Children's forearms rub along the top of a toy table's side walls, where the cut board is rough and takes up moisture. A lipping has to cover that raw edge along the top and both ends of each wall. The wall is 12 mm thick, 688 mm long and 111 mm high, with upper corners of 21 mm radius; its lower edge stays bare. The lipping must lie flush with both faces and show no joint at the corners. 100,000 are needed a year, for indoor use.

One strip that runs up one end, over the top and down the other has no joint at the corners. It is 12 mm wide, like the wall, and about 894 mm long: two ends of 90 mm, 646 mm of top and two arcs of 34 mm.

I use ABS, 1 mm thick. Bent round the 21 mm corner, its outer skin stretches by 0.5 / 21.5 = 2.3 %, which ABS takes easily when warm. A strip twice as thick would stretch almost twice as much.

The strip is cut on a steel-rule die, bent hot over a form of the wall's corners, and glued on. The outer corners come out at 22 mm radius, and the banded wall measures 690 × 112 mm.

The part in OpenSCAD (millimetres):

```openscad
// Edge band. A plastic lipping over the raw MDF of the side's top and ends.

$fn = 96;

LENGTH = 690;
HEIGHT = 210;
SIDE_T = 12;
SIDE_Z = 98;
SIDE_R = 22;
BAND_T = 1;
eps = 0.01;

// Outline of the side, with its top corners rounded
module side(inset, below = 0) {
    width = LENGTH - 2 * inset;
    height = HEIGHT - SIDE_Z - inset;
    r = SIDE_R - inset;

    hull() {
        translate([-width / 2, -below])
            square([width, height - r + below]);
        for (x = [-1, 1])
            translate([x * (width / 2 - r), height - r])
                circle(r = r);
    }
}

module band() {
    translate([0, 0, -SIDE_T])
        linear_extrude(height = SIDE_T)
            difference() {
                side(0);
                side(BAND_T, below = eps);
            }
}

band();
```
